A welding robot's harness passes a swivel that turns 170° each way, and must twist only in a free bend between two holding points. Design the piece that holds it at each point: a welding cable of 18 mm, looms of 13 and 11 mm, a 6 mm gas hose and, at one of the two only, a 3 mm earth wire. Both seats are 42 mm bores at least 10 mm deep, measured from the seat's face; at one of them a 46 mm recess lies in front of that face. Leads can be threaded before their ends are made up. The place is dry but dusty, with some grease about, and 3,000 pieces are needed a year.

The piece must grip five unlike leads and its own bore without a clamp, so I mould it in nitrile rubber, which stands grease. The plug is 43 mm across for the 42 mm bore, and each way is 0.4 mm smaller than its lead. Pressing the plug in therefore also closes the ways on the leads.

It is 12 mm long below the flange. A 3 mm flange of 46 mm stops it on the seat's face and fits the recess where there is one. The lower end tapers to 41 mm to start it in the bore.

The welding cable sits opposite the two looms, with hose and earth wire in the gaps. That leaves at least 2.7 mm of rubber round each way in the full shank. Pins in the mould form the ways. There are no slits, since the leads are threaded first. One shape serves both seats; where no earth wire passes, its way stays empty.

The part in build123d (millimetres):

```python
"""Harness grip. One turns with the swivel's sleeve and one stands still, so the harness twists between them only. The smallest way is for the earth wire."""

from collections import namedtuple
from build123d import *

TIGHT = 0.04  # on the flange's radius, over that of its recess
HOSE_D = 6
SLEEVE_BORE = 42
SLEEVE_MOUTH = 46
WELD_CABLE_D = 18
Way = namedtuple("Way", "u v d")
GLAND_SQUEEZE, LEAD_SQUEEZE, GLAND_FLANGE, GRIP_L = 1, 0.4, 3, 12  # on the diameters of the plug and of its ways
GRIP_WAYS = {"welding": Way(-6, 8, WELD_CABLE_D), "power": Way(5, -11, 13), "signal": Way(-10, -9, 11), "gas": Way(15, -4, HOSE_D), "earth": Way(11, 10, 3)}


def cut(*tools):
    add(list(tools), mode=Mode.SUBTRACT)


def rod(d, z0, z1, at=Location()):
    return at * Solid.make_cylinder(d / 2, abs(z1 - z0), Plane((0, 0, min(z0, z1))))


def turned(profile, at=Location()):
    """A body of revolution from (diameter, z) or (diameter, z, corner radius)."""
    with BuildPart() as body:
        with BuildSketch(Plane.XZ) as half:
            Polygon(*[(d / 2, z) for d, z, *_ in profile], align=None)
            for d, z, radius in (p for p in profile if len(p) > 2):
                fillet(half.vertices().sort_by_distance((d / 2, z))[0], radius)
        revolve(half.sketch, Axis.Z)
    return at * body.solid()


hole = SLEEVE_BORE
wall = GRIP_L
ways = GRIP_WAYS.values()
flange = SLEEVE_MOUTH + 2 * TIGHT
bead = False
hollow = 0

shank = hole + GLAND_SQUEEZE
foot = [(0, -wall - 3), (hole - 1, -wall - 3), (hole + 3, -wall - 1), (hole + 3, -wall), (shank, -wall)] if bead else [(0, -wall), (hole - 1, -wall), (shank, 1.5 - wall)]
with BuildPart() as plug:
    add(turned([*foot, (shank, 0), (flange, 0), (flange, GLAND_FLANGE, 1), (0, GLAND_FLANGE)]))
    if hollow:
        cut(turned([(0, -wall - 3), (hollow, -wall - 3), (hollow, -2, 0.5), (0, -2)]))
    cut(*[rod(way.d - LEAD_SQUEEZE, -wall - 3, GLAND_FLANGE, Pos(way.u, way.v)) for way in ways])

result = plug.part
```
